- Carries two hose clamps side by side and ties them to a post in the rack.
- Datum: the point midway between the hoses, x along them away from the manifold, y across towards the return hose.
- The clamps screw to four hardened M4 self-clinching standoffs at x = 0, y = -50.5, -11.5, 11.5 and 50.5. Each needs a 7.1 mm hole, with 8.6 mm or more from its centre to an edge.
- The post takes an M6 screw at x = 80.5, y = 65, level with the underside.
- At proof pressure the hoses can push sideways, along y, with up to 860 N together. They keep the clamps from turning; the post acts as a pivot.
- Indoors, with some condensation.
- 2,000 a year.

All fixings lie in one plane and the load acts parallel to it, so a flat plate does the job with no bends. It is laser-cut from 3.42 mm 304 sheet, soft enough for hardened standoffs to clinch into, then drilled and tumbled.

The foot is 30 mm wide. The standoffs sit 20.5 mm from its side towards the post, 9.5 mm from the other side, and 9 mm from its free end.

An arm runs from the foot to the post. Its bending is greatest at the foot, 60 mm from the post, so it tapers: about 27 mm wide there and 21 mm near the eye. At the root, 860 N x 60 mm / (3.42 x 27.3² / 6) = about 120 MPa, below the roughly 210 MPa at which 304 yields.

The foot is bent as well, since the hoses hold the clamps from turning through it. A 19 mm foot would have room for the standoffs, but beside the arm it would see up to 860 N x 80.5 mm / (3.42 x 19² / 6) = about 340 MPa, well above yield. So the foot is 11 mm wider than that, all on the post's side. That gives 860 N x 75 mm / (3.42 x 30² / 6) = about 126 MPa, and at most about 160 MPa across a standoff's hole.

The eye is rounded to 9 mm radius, with a 7 mm hole that gives the M6 screw 0.5 mm of float a side.

The model, in CadQuery:

```python
"""Bracket. Here x runs towards the manifold, opposite to the brief's, so the post is at x = -80.5; z = 0 is the underside."""

import cadquery as cq

PORT_PITCH = 62
SADDLE_SCREW = 19.5
BRACKET_T, FOOT_W, FOOT_L, BRACKET_R = 3.42, 30, 119, 2
FOOT_FAR = 9.5  # from the standoffs to the side away from the post; the foot's extra width, for bending, is on the post's side
TAB_W, TAB_HOLE, TAB_AT = 18, 7, (-80.5, 65)
ARM_FRONT, ARM_ROOT, ARM_TIP = 41, 72, 62  # the edges of the tapered arm from the foot to the eye
STANDOFF_D = 7.1
PORTS = [(side * PORT_PITCH / 2, 0) for side in (-1, 1)]
SADDLE_EYES = [(0, -SADDLE_SCREW), (0, SADDLE_SCREW)]
FOOT_SCREWS = [(0, port + eye) for port, _ in PORTS for _, eye in SADDLE_EYES]


def bracket_outline():
    near, far, y, (tab_x, tab_y) = FOOT_FAR - FOOT_W, FOOT_FAR, FOOT_L / 2, TAB_AT
    left, right = tab_x - TAB_W / 2, tab_x + TAB_W / 2
    return (
        cq.Workplane("XY")
        .polyline([(left, tab_y), (left, ARM_FRONT), (near, ARM_FRONT), (near, -y), (far, -y), (far, ARM_ROOT), (right, ARM_TIP), (right, tab_y)])
        .threePointArc((tab_x, tab_y + TAB_W / 2), (left, tab_y))
        .close()
    )


bracket = (
    bracket_outline()
    .extrude(BRACKET_T)
    # every corner except where the round eye runs into its straight sides
    .edges("|Z")
    .filter(lambda e: abs(e.Center().y - TAB_AT[1]) > 0.01)
    .fillet(BRACKET_R)
    .faces(">Z")
    .workplane(origin=(0, 0, 0))
    .pushPoints([TAB_AT])
    .hole(TAB_HOLE)
    .pushPoints(FOOT_SCREWS)
    .hole(STANDOFF_D)
)

result = bracket
```
